This floor carries a 17.5 kg earthed stage organ and its 20 N key blows; 600 are needed a year. In mm (x back from the key fronts, y toward the bass, z up from the stand) it lies between wooden cheeks at y 95 and −863, bears panels at z 41 beside the keys (y 0 to −681.5), and meets a lid screwed on at z 145, y −25/−264/−504/−743, whose earth stud, with its nut and 14 mm lug, points forward through the rear wall at y −360, z 146. M3 fixings hold feet (x 60/350, y 67/−835, z 9), lower ribs (x 52/160/268, y −42/−350/−658), upper ribs (also x 373; y −196/−504/−812), panel legs (110,−7; 110,−674.5; 250,−161), supply (345,−260.5; 345,−299.5) and socket board (x 303/386, y 69/−52/−143); sockets face back at x 395: five jacks (z 30.6, 21 apart from y 50.5), MIDI (y −72/−97, z 32.6), USB (y −122, z 28), mains inlet (y −410, z 45).

One folded sheet can be floor, socket wall and earth at once, so the pan is 1.2 mm DC01 steel, laser cut, bent and powder coated, with bare patches for the earth bond.

The rear wall rises to z 154 and carries every socket opening, so the sockets line up with their board without a second part between them. The front slopes up to a ledge at z 41 for the panels. A lip to z 49.5 stiffens the ledge's free edge under the keys and stops beside them, leaving the ledge flat where the panels rest.

At each end a 29 mm flange takes five wood screws into the cheek from inside. The floor is relieved at the flanges' ends so that they fold cleanly. Holes are 4.2 mm where nuts or posts are clinched in and 3.6 mm where M3 screws pass. Two 4 mm holes take earth studs near the inlet and supply. The ribs, screwed down along their length, stiffen the floor against the key blows.

The part in CadQuery (millimetres):

```python
"""Pan."""

import cadquery as cq

T, R = 1.2, 1.2  # thickness, inside radius
BEND = T + R
FLANGE = 15
M3_CLEAR, M3_CLINCH, STUD_D = 3.6, 4.2, 4
BASS_END, TREBLE_END = 95, -863  # inner faces of the cheeks
ENDS = (BASS_END, TREBLE_END)
WIDTH = BASS_END - TREBLE_END
PAN_Z, PAN_FRONT, PAN_REAR = 9, 19, 395
LEDGE_X, LEDGE_Z, LIP_X, LIP_Z = 8, 41, 31, 49.5
COVER_Z = 157
RIB_SCREWS_X = (52, 160, 268, 373)
OCTAVE = 164.5
WHITE = OCTAVE / 7
SPAN = 4 * OCTAVE + WHITE
MANUALS = [(0, 0, 70), (132, -154, 126.5)]
RIBS_Y = (-33, -341, -649)
PCB_T = 1.6
POST = 12
PANEL_GAP = 1
MAIN_POSTS = [(x, y) for x in (303, 386) for y in (69, -52, -143)]
MAIN_TOP = PAN_Z + POST + PCB_T
JACKS_Y, MIDI_Y, USB_Y = [52 - 21 * n for n in range(5)], (-72, -97), -122
JACK_AXIS, JACK_NOSE = 8, -1.5  # Neutrik NRJ6HF, whose nose stands off the middle of its legs
MIDI_AXIS, USB_SIZE = 10, (12, 11)
SUPPLY_AT = (345, -280)
SUPPLY_PITCH = 39
INLET_Y = -410
INLET_Z = 45
INLET_SIZE = (47, 27)
INLET_PITCH = 40
EARTH_AT, COVER_EARTH = [(345, -385), (325, -350)], (-360, COVER_Z - 11)  # the inlet's stud, the stud for supply and cover; y and z on the cover
LUG_LENGTH = 14
FEET = [(x, y) for x in (60, 350) for y in (BASS_END - 28, TREBLE_END + 28)]
REAR_SEATS = [(BASS_END - WIDTH * n / 8, COVER_Z - 12) for n in (1, 3, 5, 7)]
INLET_SEATS = [(INLET_Y, INLET_Z + z * INLET_PITCH / 2) for z in (-1, 1)]
SUPPLY_SEATS = [(SUPPLY_AT[0], SUPPLY_AT[1] + y * SUPPLY_PITCH / 2) for y in (-1, 1)]
RIB_FLOOR_SEATS = [
    (x, manual[1] + y - 9)
    for manual, count in zip(MANUALS, (3, 4))
    for y in RIBS_Y
    for x in RIB_SCREWS_X[:count]
]
LEG_SEATS = [
    (110, PANEL_GAP - 8),  # bass panel
    (110, -SPAN - PANEL_GAP + 8),  # treble plate
    (250, MANUALS[1][1] + PANEL_GAP - 8),  # control panel
]
PAN_WOOD_SEATS = [(x, PAN_Z + 19) for x in range(55, 370, 77)]


def strip(*points):
    """Section of folded sheet, whose metal lies left of the line."""
    line = [cq.Vector(*point) for point in points]
    ways = [(b - a).normalized() for a, b in zip(line, line[1:])]
    left = [cq.Vector(-way.y, way.x) for way in ways]
    mitres = [left[0], *((a + b) * (1 / (1 + a.dot(b))) for a, b in zip(left, left[1:])), left[-1]]
    other = [point + mitre * T for point, mitre in zip(line, mitres)]
    section = cq.Sketch().polygon([*line, *other[::-1], line[0]])
    for a, b, near, far in zip(ways, ways[1:], line[1:], other[1:]):
        inside, outside = (far, near) if a.cross(b).z > 0 else (near, far)
        for corner, radius in ((inside, R), (outside, BEND)):
            section.reset().vertices(cq.NearestToPointSelector(corner.toTuple())).fillet(radius)
    return section.reset()


def floor_holes(places, diameter):
    """Cutters for holes through the floor."""
    return cq.Workplane("XY", origin=(0, 0, PAN_Z)).pushPoints(places).circle(diameter / 2).extrude(T)


def rear_holes(places, diameter):
    """Cutters for holes through the rear wall, placed by y and z."""
    return cq.Workplane("YZ", origin=(PAN_REAR, 0, 0)).pushPoints(places).circle(diameter / 2).extrude(-T)


def rear_window(y, z, width, height, radius):
    """Cutter for a rounded rectangle through the rear wall."""
    return (
        cq.Workplane("YZ", origin=(PAN_REAR, y, z))
        .rect(width, height)
        .extrude(-T)
        .edges("|X")
        .fillet(radius)
    )


pan = (
    cq.Workplane("XZ", origin=(0, BASS_END, 0))
    .placeSketch(strip((LIP_X - T, LIP_Z), (LIP_X - T, LEDGE_Z), (LEDGE_X, LEDGE_Z), (PAN_FRONT, PAN_Z), (PAN_REAR, PAN_Z), (PAN_REAR, COVER_Z - 3)))
    .extrude(WIDTH)
)

# the lip stands under the keys only
for y0, y1 in ((0, BASS_END), (TREBLE_END, -SPAN)):
    pan = pan.cut(
        cq.Workplane("XY", origin=(LIP_X - BEND - T, y0, LEDGE_Z - T))
        .box(BEND + T, y1 - y0, FLANGE, centered=False)
    )

# reliefs for the end flanges
front, rear = LIP_X + 9, PAN_REAR - 15
for y in ENDS:
    pan = pan.cut(
        cq.Workplane("XY", origin=(front - 2, y - 4, PAN_Z))
        .box(rear - front + 4, 8, T, centered=False)
    )

pan = pan.union(
    cq.Workplane("YZ", origin=(front, 0, 0))
    .placeSketch(strip((TREBLE_END, LEDGE_Z - 3), (TREBLE_END, PAN_Z), (BASS_END, PAN_Z), (BASS_END, LEDGE_Z - 3)))
    .extrude(rear - front)
)

# screw and stud holes
pan = (
    pan.cut(
        cq.Workplane("XZ", origin=(0, BASS_END, 0))
        .pushPoints(PAN_WOOD_SEATS)
        .circle(M3_CLEAR / 2)
        .extrude(WIDTH)
    )
    .cut(floor_holes(RIB_FLOOR_SEATS + SUPPLY_SEATS + LEG_SEATS, M3_CLEAR))
    .cut(floor_holes(MAIN_POSTS + FEET, M3_CLINCH))
    .cut(rear_holes(REAR_SEATS + INLET_SEATS, M3_CLINCH))
    .cut(floor_holes(EARTH_AT, STUD_D))
)

# sockets
pan = (
    pan.cut(rear_holes([(y + JACK_NOSE, MAIN_TOP + JACK_AXIS) for y in JACKS_Y], 12))
    .cut(rear_holes([(y, MAIN_TOP + MIDI_AXIS) for y in MIDI_Y], 16))
    .cut(rear_window(USB_Y, MAIN_TOP + USB_SIZE[1] / 2, USB_SIZE[0] + 1, USB_SIZE[1] + 1, 0.5))
    .cut(rear_window(INLET_Y, INLET_Z, INLET_SIZE[0] + 1, INLET_SIZE[1] + 1, 1))
)

# passes the cover's earth stud
pan = pan.cut(
    cq.Workplane("XY", origin=(PAN_REAR - T, COVER_EARTH[0] - 8, COVER_EARTH[1] - 7))
    .box(T, LUG_LENGTH + 14, COVER_Z - COVER_EARTH[1] + 7, centered=False)
)

result = pan
```
